- One of a pair that joins two aluminium bars end to end in a busway joint, one plate on each face.
- Datum: the joint bolt's axis. The bars are 6.35 x 80 mm, with corners rounded to 3 mm, and end 24 mm to either side of it.
- Insulating bosses 39.2 mm across surround the bolt and centre the plate.
- Phases are 20 mm apart, and at least 7 mm of insulation must fit between the plates of neighbouring phases where the bolt squeezes them. Beyond that length it thins, and from 68 mm off the datum it is 3 mm thick.
- The bolt squeezes the stack with 40 kN over a length of 120 mm.
- 400 A in each plate. The contact must stay sound for decades without cleaning.
- The bars are pushed in blind, between plates that stand only slightly open.
- Number needed: 12,000 a year.

The pitch sets the thickness: 20 - 6.35 - 7 leaves 6.65 mm for two plates, so each is 3 mm. In so little room copper is the right conductor. ETP strip is pierced, notched, flared and parted in a progressive die, which 12,000 a year justifies, and then tinned.

The plate is as high as the bars, 80 mm, and flat for 120 mm. It laps each bar by 36 mm, over the 74 mm that are flat between the bar's rounded corners, and 40 kN over both laps presses them with about 7.5 MPa.

A 40 mm hole fits over the bosses. It halves the section to 120 mm², so the current density rises to 3.3 A/mm², but only in the short neck beside the hole. Elsewhere it is 1.7.

Beyond the flat, 10 mm at each end flares away from the bar by 12 degrees, and its corners are cut off. The flare opens the mouth by about 2 mm a side, which leads the bar in. It also narrows the gap to the next phase's plate, from 7.65 mm between the flats to about 3.6 mm between the tips, which still takes the 3 mm of insulation there.

The part in OpenSCAD (millimetres):

```openscad
// Splice plate. Laps one face of both bar ends; its own ends flare toward +z, away from the bars.

$fn = 96;
eps = 0.01;

BAR_H = 80;
STACK_L = 120;    // the length that the bolt squeezes
STACK_HOLE = 40;  // the room for the barriers' bosses
SPLICE_T = 3;     // two copper plates a phase: 480 mm2, and 240 beside the hole
FLARE_L = 10;     // the plates' ends lead the bars in
FLARE_ANGLE = 12;
FLARE_CORNER = 3;

BEND_R = SPLICE_T * 1.5;  // of the middle line
BEND = [STACK_L / 2 - BEND_R * tan(FLARE_ANGLE / 2), BEND_R];
TIP = [STACK_L / 2 + FLARE_L * cos(FLARE_ANGLE), FLARE_L * sin(FLARE_ANGLE)];

// The direction from the bend's centre to the sheet, at an angle from straight down.
function outward(angle) = [sin(angle), -cos(angle)];

// A symmetric outline from its +x half.
function both_halves(half) = concat(
    [for (i = [len(half) - 1 : -1 : 0]) [-half[i][0], half[i][1]]],
    half
);

// The section of the bent sheet, in x and z.
module folded() {
    steps = 6;
    polygon(both_halves(concat(
        [for (i = [0 : steps]) BEND + (BEND_R + SPLICE_T / 2) * outward(FLARE_ANGLE * i / steps)],
        [TIP + SPLICE_T / 2 * outward(FLARE_ANGLE), TIP - SPLICE_T / 2 * outward(FLARE_ANGLE)],
        [for (i = [steps : -1 : 0]) BEND + (BEND_R - SPLICE_T / 2) * outward(FLARE_ANGLE * i / steps)]
    )));
}

// Cuts the +x +y corner, square to the flare.
module corner_cut() {
    translate([TIP[0], 0, TIP[1]])
        rotate([0, -FLARE_ANGLE, 0])
            linear_extrude(SPLICE_T + 2 * eps, center = true)
                polygon([
                    [-FLARE_CORNER - eps, BAR_H / 2 + eps],
                    [eps, BAR_H / 2 - FLARE_CORNER - eps],
                    [eps, BAR_H / 2 + eps]
                ]);
}

difference() {
    rotate([90, 0, 0])
        linear_extrude(BAR_H, center = true)
            folded();

    for (x = [0, 1], y = [0, 1])
        mirror([x, 0, 0])
            mirror([0, y, 0])
                corner_cut();

    cylinder(h = SPLICE_T + 2 * eps, r = STACK_HOLE / 2, center = true);
}
```
